- Mounts a compressed-air unit on the leg of a machine cart.
- The leg has a flat face with vertical 10 mm slots for M8 slot nuts; the centre line of the one to use lies 22.5 mm from the face's edge.
- The unit's flat back has two M5 threads, 12 mm deep, one above the other and 24 mm apart. Datum: midway between them, on the slot's line.
- In front of the slot's line, the unit's valve and knob reach from 36 mm below the datum to 57 mm above. A filter bowl starts 22 mm to one side.
- The unit must come off the leg as one assembly, with its hoses' fittings on.
- Weight 0.7 kg; a hand may push the knob, whose axis is 29 mm off the unit's back, with 100 N.
- Coolant mist. 200 are needed each year.

The unit's threads face the leg, so its screws must come from behind, and then the whole assembly needs its own screws to the leg. A flat strip does both: 30 x 156 x 6 mm in 6061, laser-cut and anodised.

Two M5 countersunk holes at ±12 mm open on the rear face. The heads lie flush, so the strip sits flat on the leg. With 6 mm of plate, a 16 mm screw goes 10 mm into the 12 mm thread.

The M8 holes lie on the same line, 50 mm below and 80 mm above the datum. There a 14 mm screw head clears the valve by 7 mm and the knob by 16 mm, so a straight key reaches both with the unit in place. At 30 mm wide, the strip stays 7.5 mm inside the leg's edge. A 100 N push on the knob, 29 + 6 = 35 mm off the leg, is 3.5 N m. Up or down, that is 27 N across screws 130 mm apart. Sideways, the strip pries on its long edge, 15 mm from the screws, and they share 233 N, which is little for two M8.

The model, in FreeCAD:

```python
"""Air bracket."""

import FreeCAD as App
import Part
from FreeCAD import Vector

PLATE_T = 6
M8_HOLE = 9
AIR_BRACKET = (30, -62, 94)
AIR_BOLTS = (-50, 80)
AIR_SCREWS = (-12, 12)
CLEAR = {2: 2.2, 3: 3.4, 4: 4.5, 5: 5.5, 6: 6.6, 8: M8_HOLE}
HEADS = {  # diameter, height, key
    "ISO4762": {2: (3.8, 2, 1.5), 3: (5.5, 3, 2.5), 4: (7, 4, 3), 5: (8.5, 5, 4), 6: (10, 6, 5), 8: (13, 8, 6)},
    "ISO7380": {3: (5.7, 1.65, 2), 4: (7.6, 2.2, 2.5), 5: (9.5, 2.75, 3), 6: (10.5, 3.3, 4), 8: (14, 4.4, 5)},
    "ISO10642": {3: (6.72, 1.86, 2), 5: (11.2, 3.1, 3), 8: (17.92, 4.96, 5)},
}
FLIP = App.Rotation(Vector(1, 0, 0), 180)


def countersunk(d, depth):
    head, hole = HEADS["ISO10642"][d][0] / 2, CLEAR[d] / 2
    shank = Part.makeCylinder(hole, depth + hole - head, Vector(0, 0, -depth))
    cone = Part.makeCone(hole, head + 0.3, head + 0.3 - hole, Vector(0, 0, hole - head))
    return shank.fuse(cone).removeSplitter()


def plate(corners, thickness, holes=(), radius=4):
    points = [Vector(x, y, 0) for x, y in corners]
    flat = Part.Face(Part.makePolygon(points + points[:1]))
    piece = flat.extrude(Vector(0, 0, thickness))
    piece = piece.makeFillet(radius, [e for e in piece.Edges if e.BoundBox.ZLength > thickness / 2])
    for x, y, d in holes:
        piece = piece.cut(Part.makeCylinder(d / 2, thickness + 2, Vector(x, y, -1)))
    return piece


def sized(places, d=M8_HOLE):
    return [(x, y, d) for x, y in places]


w, low, high = AIR_BRACKET
bracket = plate([(-w / 2, low), (w / 2, low), (w / 2, high), (-w / 2, high)], PLATE_T, sized((0, y) for y in AIR_BOLTS))
for y in AIR_SCREWS:
    screw = countersunk(5, PLATE_T)
    screw.Placement = App.Placement(Vector(0, y, 0), FLIP)
    bracket = bracket.cut(screw)

result = bracket.removeSplitter()
Part.show(result)
```
